An indoor machine needs 60 enclosures a year for 5 kg of warm 460 V switchgear, with y from the machine's centre line, z from the ground and depth forward from a sheet bulkhead; room is y ±419, z 770 to 1,067. Tapping screws join it to the bulkhead (y ±300, z 825 and 1,013) and hold a 700 mm rail (y ±110 and ±330, z 915), a switch (y 3 and 77, z 966), a front cover (y ±405, z 965, depth 198.5) and the closed door (y −300, z 786 and 1,052, depth 189). The 3 kg door, 760 mm wide, hangs on M5 hinge screws through the wall at y 385 (depth 174.5, z 829, 859, 979 and 1,009), M32 glands leave downward at depth 98, y −330, −250, −110 and 350, and backward at y 112, z 1,000, and an M6 earth stud sits in the back at y −350, z 840.

I fold the box, 770 × 238 mm outside, from one 1.5 mm steel sheet. The top and bottom walls end in outward flanges at depth 189, where the door seats. The side walls run on to 198.5 mm and turn outward to carry the front cover's screws.

The open door hangs by one side wall. Its weight gives 3 × 9.81 × 0.38 / 0.15 = 75 N of pull at the upper hinge and as much push at the lower, and a wall free at its corners would twist. So the walls meet within 0.3 mm at the corners and are TIG welded there.

Tapping screws get 3.8 mm pilots, the hinge screws 5.5 mm holes and the glands 32.3 mm. Sixteen slots in each side wall, low and high, let warm air rise through. The box is laser cut, folded, welded and then powder coated, with the earth point kept bare.

CAD program (CadQuery, mm):

```python
"""Electrical box.

The origin is in the middle of its back (the floor here), on the bulkhead at the machine's y 0, z 919.
x runs toward the machine's -y, y up and z forward.
"""

import cadquery as cq

HALF = 500  # half the base's width
SKIN, FRAME = 1.5, 2  # sheet for panels; for posts, deck and roof
BEND = 3
ROUND, RELIEF = BEND + SKIN, BEND + 2 * SKIN  # from a panel's folded edge to its flat, and to the end of the next flange
POST_END = 80
BAY_X = 198
FRONT_SCREW_Y = 405
FRONT_SCREW_Z = 965
CLEAR, PILOT = 5.5, 3.8  # for the M5 hinge screws; for ST4.8 tapping screws
M6 = (6, 1)
BOX_Y, BOX_Z, BOX_LIP, LID_X, DIN_Z, DIN_L = 385, (800, 1038), 24, 7.5, 915, 700
HINGE_AT = (3.5, 378)
HINGE_Z = (844, 994)
LEAF_SCREW = (20, 15)
CORNER_GAP = 0.2  # the box's walls meet at their inner edges, for a weld down each corner
GLAND_X, GLAND_Y, FAN_GLAND, GLAND_HOLE = 100, (-330, -250, -110, 350), (112, 1000), 32.3
KNOB_AT = (40, 966)
BOX_EARTH = (-350, 840)
SWITCH_EARS = 37
SIDES = (-1, 1)
END_Y = HALF - POST_END


def mid(span):
    return (span[0] + span[1]) / 2


def size(span):
    return span[1] - span[0]


def front(y, z):
    """A point of the cabinet, seen from the front, in the box's own x and y."""
    return -y, z - mid(BOX_Z)


def holes(plane, points, d, deep=7):
    """Cutters for holes through the sheet at a workplane."""
    return plane.pushPoints(points).circle(d / 2).extrude(deep, both=True)


def fold(plane, edge, top, reach, length):
    """A wall folded up from the floor at edge, with a flange folded out at top."""
    return (
        cq.Workplane(plane)
        .moveTo(edge - 10, 0)
        .lineTo(edge - ROUND, 0)
        .tangentArcPoint((ROUND, ROUND))
        .lineTo(edge, top - BEND)
        .tangentArcPoint((BEND, BEND))
        .lineTo(reach, top)
        .lineTo(reach, top + SKIN)
        .lineTo(edge + BEND, top + SKIN)
        .tangentArcPoint((-ROUND, -ROUND))
        .lineTo(edge - SKIN, ROUND)
        .tangentArcPoint((-BEND, -BEND))
        .lineTo(edge - 10, SKIN)
        .close()
        .extrude(length / 2, both=True)
    )


w, h, deep = 2 * BOX_Y, size(BOX_Z), BAY_X + FRAME - SKIN
lip = BAY_X - LID_X - 2 * SKIN
wall_z = (RELIEF, lip - ROUND)  # where the walls reach into the corners

end_wall = fold("XZ", w / 2, deep - SKIN, END_Y - RELIEF, h - 2 * RELIEF).union(
    cq.Workplane("XY", origin=(w / 2 - SKIN / 2, 0, mid(wall_z)))
    .box(SKIN, h - 2 * (SKIN + CORNER_GAP), size(wall_z))
)
long_wall = fold("YZ", h / 2, lip, h / 2 + BOX_LIP, w - 2 * RELIEF).union(
    cq.Workplane("XY", origin=(0, h / 2 - SKIN / 2, mid(wall_z)))
    .box(w - 2 * (SKIN + CORNER_GAP), SKIN, size(wall_z))
)

box = (
    cq.Workplane("XY")
    .rect(w - 2 * ROUND, h - 2 * ROUND)
    .extrude(SKIN)
    .union(end_wall)
    .union(end_wall.mirror("YZ"))
    .union(long_wall)
    .union(long_wall.mirror("XZ"))
)

# hinge screws, in one end wall
hinge_points = [
    (z + s * LEAF_SCREW[1] - mid(BOX_Z), BAY_X - HINGE_AT[0] - LEAF_SCREW[0])
    for z in HINGE_Z for s in SIDES
]
box = box.cut(holes(cq.Workplane("YZ", origin=(-w / 2, 0, 0)), hinge_points, CLEAR))

# tapping screws in the floor: box, rail and switch
floor_points = (
    [front(s * 300, z) for s in SIDES for z in (BOX_Z[0] + 25, BOX_Z[1] - 25)]
    + [front(s * y, DIN_Z) for s in SIDES for y in (110, DIN_L / 2 - 20)]
    + [front(KNOB_AT[0] + s * SWITCH_EARS, KNOB_AT[1]) for s in SIDES]
)
box = box.cut(holes(cq.Workplane("XY"), floor_points, PILOT))

# tapping screws in the flanges: lid and front panel
lid_points = [front(-300, z) for z in (BOX_Z[0] - 14, BOX_Z[1] + 14)]
panel_points = [front(s * FRONT_SCREW_Y, FRONT_SCREW_Z) for s in SIDES]
box = box.cut(holes(cq.Workplane("XY", origin=(0, 0, lip)), lid_points, PILOT))
box = box.cut(holes(cq.Workplane("XY", origin=(0, 0, deep)), panel_points, PILOT))

# glands, in the lower wall and the floor
gland_points = [(-y, BAY_X - GLAND_X) for y in GLAND_Y]
box = box.cut(holes(cq.Workplane("XZ", origin=(0, -h / 2, 0)), gland_points, GLAND_HOLE))
box = box.cut(holes(cq.Workplane("XY"), [front(*FAN_GLAND)], GLAND_HOLE))

# earth stud, pressed in
box = box.cut(holes(cq.Workplane("XY"), [front(*BOX_EARTH)], M6[0]))

# vents, low and high in both sides
vents = (
    cq.Workplane("YZ", origin=(0, 0, deep / 2))
    .rarray(h - 70, 14, 2, 8)
    .slot2D(40, 6)
    .extrude(w / 2 + 5, both=True)
)
box = box.cut(vents)

result = box
```
